Background: a clear instrument box has an opening in its flat rear wall, 184 wide and 218 high, through which cases are exchanged. It needs a removable cover. Datum: the opening's centre, in mm.

Requirements:
- Keep hands and falling dirt out; no sealing.
- Leave the instruments visible.
- Use the wall's 16 M4 threads, at ±104 across and ±61, ±75, ±89 and ±103 up.
- The wall stays flat only to 112 on one side, where it bends away. Above, other screws' heads begin at 117.
- No load beyond a hand leaning on it.
- Dry use, 0 to 40 °C.
- One a year.

This is a flat clear plate, so I laser-cut it from 3 mm acrylic. That is thin enough to add little weight and to keep the screws short, and it is held near both ends of each long edge.

It measures 224 × 230 mm. The width reaches exactly to where the wall starts to bend and overlaps the opening by 20 mm on each side, which gives the screws their margin: 8 mm from hole centre to edge. Above and below, the overlap is 6 mm. That covers the gap and stays 2 mm short of the screw heads above.

The holes are 4.5 mm for M4, so the plate finds its threads without strain. The corners are rounded to 4 mm for handling.

The part in CadQuery (millimetres):

```python
"""Hatch."""

import cadquery as cq

CLEAR = {4: 4.5, 5: 5.5, 6: 6.6, 8: 9, 10: 10.5}
STRIP_R = 4
HATCH = (224, 230)
HATCH_THICK = 3
HATCH_SCREWS = (208, (61, 75, 89, 103))  # between the two rows; above and below the middle
HATCH_HOLES = [(side * HATCH_SCREWS[0] / 2, way * z) for side in (-1, 1) for way in (-1, 1) for z in HATCH_SCREWS[1]]


def make_hatch():
    return (
        cq.Workplane("XY")
        .rect(*HATCH)
        .extrude(HATCH_THICK)
        .edges("|Z")
        .fillet(STRIP_R)
        .faces(">Z")
        .workplane(origin=(0, 0, HATCH_THICK))
        .pushPoints(HATCH_HOLES)
        .hole(CLEAR[4])
    )


result = make_hatch()
```
